- Lets a worker steer a hanging lifter, or pick it up empty, with a gloved hand.
- Datum: the back of a steel sheet guard, at its top edge. The guard is a channel 87 mm wide, its sides reaching 60 mm forward. The handle lies on that edge and is fixed for good.
- An alarm box fills the channel below, to 55 mm forward. Knuckles must clear it.
- A rolled steel strip, 110 mm wide, forms the front edge 121 mm forward. Its bend is centred 118 mm forward, and from there its 2 mm upper leg reaches back 5 mm, with its top 4 mm above the guard's edge. Its lower leg lies underneath.
- Load: 250 N forward or upward, 105 mm forward of the datum.
- No sharp edges. 200 a year.

A flat plate is enough, since the strip supplies the rounded edge for the fingers. It is cut from 4 mm S355, which brings its top flush with the strip's upper leg, and welded to the guard.

The hand opening is 124 x 40 mm and starts 60 mm forward, beyond the alarm box. The plate widens from 94 mm at the guard to 166 mm, which leaves a 21 mm bar at each end of the opening.

An upward pull of 250 N acts 45 mm beyond the guard's sides. The two bars together, with their edges broken, bend with 250 x 45 / 110 mm³ = about 102 MPa, well under S355's yield.

A notch in the front edge, 110.6 mm wide and 5 mm deep, takes the strip's upper leg. That leaves 13 mm of plate in front of the opening, backed by the strip. Outer corners have a 12 mm radius. Left as cut, the plate would have square edges, which misses the need for no sharp edges, so the edges of both faces, round the outline and the opening, are broken by 0.5 mm after cutting, before it is welded. Only the notch's upright corners stay square, tucked in beside the strip's ends.

The part in build123d (millimetres):

```python
"""Handle."""

from build123d import *

EDGE = 0.5  # broken edge, and tolerance for finding the opening's corners
HANDLE_BACK_W, HANDLE_W, HANDLE_SHOULDER, HANDLE_L, HANDLE_R, HANDLE_T = 94, 166, 57, 118, 12, 4
GRIP_W, GRIP_FROM, GRIP_TO, GRIP_R, GRIP_FRONT_R = 124, 60, 100, 8, 2
STRIP_W = 110
STRIP_OVER = 5
STRIP_PLAY = 0.3

with BuildPart() as part:
    with BuildSketch():
        half = [(HANDLE_W / 2, -HANDLE_L), (HANDLE_W / 2, -HANDLE_SHOULDER), (HANDLE_BACK_W / 2, 0)]
        Polygon(*half, *[(-x, y) for x, y in reversed(half)], align=None)
        fillet(vertices(), HANDLE_R)
        with Locations((0, -(GRIP_FROM + GRIP_TO) / 2)):
            Rectangle(GRIP_W, GRIP_TO - GRIP_FROM, mode=Mode.SUBTRACT)
        for y, radius in ((-GRIP_FROM, GRIP_R), (-GRIP_TO, GRIP_FRONT_R)):
            fillet(face().inner_wires()[0].vertices().filter_by_position(Axis.Y, y - EDGE, y + EDGE), radius)
        with Locations((0, -HANDLE_L)):  # room for the strip's upper leg
            Rectangle(STRIP_W + 2 * STRIP_PLAY, 2 * STRIP_OVER, mode=Mode.SUBTRACT)
    extrude(amount=HANDLE_T)
    chamfer(edges().group_by(Axis.Z)[0] + edges().group_by(Axis.Z)[-1], EDGE)  # no sharp edges for the hand

result = part.part
```
